Two 10 mm payload rails run under the hub of a camera aircraft, each held at two points by this part. That makes 400 a year. Measure from the rail's axis.

- The hub plate is 2 mm thick, with its underside 14 mm above the axis. It has two 3.4 mm holes, 7.5 mm to either side of the rail, and M3 screws come from above.
- The rail sits in a bought silicone ring, made for a 14 mm hole in a 6 mm wall, with 16 mm flanges.
- A battery tray passes 10 mm below the axis.
- Battery, camera and equipment load one hanger with up to 15 N at 3 g.
- The ring is pushed in by hand and must not be cut by an edge.

The load is slight: 15 N on the two 2.5 x 6 mm walls beside the hole is 0.5 MPa. The ring, the tray and the screws set the sizes instead.

The ring fixes the 14 mm hole and the 6 mm thickness. An eye of 9.5 mm radius leaves a 2.5 mm wall round it and 0.5 mm above the tray. From the eye, straight flanks widen to a 24 mm top that seats on the plate and takes both screws.

6061 holds M3 threads directly; nylon would need two inserts in each piece. The holes are drilled 7 mm deep and tapped for 5.5 mm, which leaves about 2.4 mm of metal above the ring's hole.

The profile is milled from a block, the screw holes are tapped in a jig, and tumbling takes the edges off before the ring goes in.

CAD program (OpenSCAD, mm):

```openscad
// Rail hanger. The rail runs along y through the origin.

$fn = 96;

THREAD_D = 3;
PITCH = 0.5;
CLAMP_H = 10;
PLATE = 2;
LOWER_Z = -CLAMP_H - PLATE;
RAIL_Z = -26;
HANGER_W = 24;
HANGER_T = 6;
HANGER_EYE_R = 9.5;
HANGER_HOLE = 14;
HANGER_SCREWS = 15;
HANGER_THREAD = 5.5;
HANGER_DRILL = 7;
SIDES = [-1, 1];

top = LOWER_Z - RAIL_Z;
eps = 0.01;

// What a blind hole takes away from z = 0 downward: drilled, then reamed or tapped to d.
module blind_hole(d, depth, drill, drilled) {
    rotate_extrude()
        polygon([
            [0, eps],
            [0, -drilled - drill / 2 * tan(20)],
            [drill / 2, -drilled],
            [drill / 2, -depth],
            [d / 2, -depth],
            [d / 2, eps]
        ]);
}

module blind_tapped(d, thread, drilled) {
    blind_hole(d, thread, d - PITCH, drilled);
}

module hanger() {
    difference() {
        rotate([90, 0, 0])
            linear_extrude(height = HANGER_T, center = true)
                difference() {
                    hull() {
                        circle(r = HANGER_EYE_R);
                        for (s = SIDES)
                            translate([s * (HANGER_W / 2 - 1), top - 1])
                                circle(r = 1);
                    }
                    circle(d = HANGER_HOLE);
                }
        for (s = SIDES)
            translate([s * HANGER_SCREWS / 2, 0, top])
                blind_tapped(THREAD_D, HANGER_THREAD, HANGER_DRILL);
    }
}

hanger();
```
